This shaft joins motor, brake and encoder to a strain wave reducer in a robot joint, and cables pass through it in a fixed 30 mm tube. Heights are from the reducer's mounting face, positive toward the load.

- Ball bearings 40 × 52 × 7 at −10 to −3 and 2 to 9, with an oil seal's lip between them.
- Wave generator: 40 mm bore, rear face at 21.5, four M5 screws on a 52 mm circle. It has no coupling, so the shaft must centre it to h6.
- A 40 mm seal lip runs at 33 to 37; a bush that doesn't spin with the shaft begins at 37.
- Rotor (−36 to −10) and brake hub (−46 to −36): 40 mm bores, driven by one 3 × 3 × 20 key, held by a circlip behind −46.
- Encoder hub, 40 mm bore, at −52.5 to −61.8; a fixed part begins at −62.
- 3,430 rpm, about 5 N m at peak, in grease at the front.
- 600 a year.

Torque hardly matters: 5 N m in a 40 mm tube with a 32 mm bore is about 0.7 MPa. The bore is set by the fixed tube, which gets 1 mm of air all round. The real demands are concentricity and seal lips that rub at 7 m/s, so the shaft is turned from 42CrMo4, hardened and ground.

The bearing seats are 40.01 mm. Everything between and behind them is 39.98 mm, so the rear parts slide on freely. A 43.2 mm shoulder meets only the front bearing's inner ring. In front of it a 63 mm flange, 11.5 mm thick, takes the four M5 threads, and the nose, drawn at 39.99 mm, centres the wave generator and runs on to 36 mm under the seal. The keyway is 1.8 mm deep and leaves 2.2 mm of wall. The rear end stops at −61.2, which leaves 0.8 mm to the fixed part.

CAD program (CadQuery, mm):

```python
"""Hollow shaft 40."""

import cadquery as cq

length = 33
wave, wave_bore, wave_circle, wave_m = 10, 40, 52, 5
stack = 22
field = 11
shaft, bore = 40, 32
clip = (37.5, 1.75)
WAVE_SCREWS = (0, 90, 180, 270)
SLIP = 0.04
TIGHT = 0.02
LEAD = 0.5
PILOT_PLAY = 0.01
HUB_TOP = 9
HUB_LOW = -10
BEARING_W = 7
SEAL_W = 4
ABUTMENT = 1.6
STACK_TOP = -11
WINDING = 4.5
WINDING_AIR = 1.5
CHAMBER = 7
LID_HUB = 2
KEY = 3
KEY_LENGTH = 20
KEY_DEPTH = 1.8

wave_top = length - 1.5
wave_low = wave_top - wave
stack_low = STACK_TOP - stack
brake_top = stack_low - WINDING - WINDING_AIR
field_top = clip_top = brake_top - 7
field_low = field_top - field
key_low = brake_top - 5
lid = field_low - CHAMBER
shaft_end = lid + LID_HUB + 0.8
nose_top = length + SEAL_W - 1


def journal():
    """The hollow shaft from its rear end to the front bearing's shoulder. The bearings' seats are k5; the seal's track between them is smaller, like the rest that slides in the yoke and the hubs."""
    r, seat_r, track = (shaft - SLIP / 2) / 2, (shaft + 0.01) / 2, (HUB_LOW + BEARING_W, HUB_TOP - BEARING_W)
    return [
        (r - LEAD, shaft_end),
        (r, shaft_end + LEAD),
        (r, HUB_LOW - 0.5),
        (seat_r, HUB_LOW),
        (seat_r, track[0]),
        (r, track[0] + 0.5),
        (r, track[1] - 0.5),
        (seat_r, track[1]),
        (seat_r, HUB_TOP),
    ]


def shaft_front():
    """Its nose pilots the wave generator and runs on into the link's seal, so that no grease gets into the bore."""
    shoulder = (shaft - SLIP / 2) / 2 + ABUTMENT
    flange = wave_circle / 2 + wave_m + 0.5
    pilot = (wave_bore - PILOT_PLAY) / 2
    return [
        (shoulder, HUB_TOP),
        (shoulder, HUB_TOP + 1),
        (flange, HUB_TOP + 1),
        (flange, wave_low),
        (pilot, wave_low),
        (pilot, nose_top - 2 * LEAD),
        (pilot - LEAD, nose_top),
    ]


body = (
    cq.Workplane("XZ")
    .polyline([*journal(), *shaft_front(), (bore / 2, nose_top), (bore / 2, shaft_end)])
    .close()
    .revolve(360, (0, 0), (0, 1))
)

root, groove_width = clip[0], clip[1] + 0.1
clip_groove = (
    cq.Workplane("XY", origin=(0, 0, clip_top - groove_width))
    .circle(shaft / 2 + 1)
    .circle(root / 2)
    .extrude(groove_width)
)

key_plane = cq.Plane(
    origin=(shaft / 2 - KEY_DEPTH, 0, key_low + KEY_LENGTH / 2),
    xDir=(0, 0, 1),
    normal=(1, 0, 0),
)
key_slot = cq.Workplane(key_plane).slot2D(KEY_LENGTH, KEY - TIGHT).extrude(KEY)  # P9

wave_screws = (
    cq.Workplane("XY", origin=(0, 0, HUB_TOP + 0.9))
    .polarArray(wave_circle / 2, 0, 360, len(WAVE_SCREWS))
    .circle(wave_m / 2)
    .extrude(wave_low + 1 - (HUB_TOP + 0.9))
)

result = body.cut(clip_groove).cut(key_slot).cut(wave_screws)
```
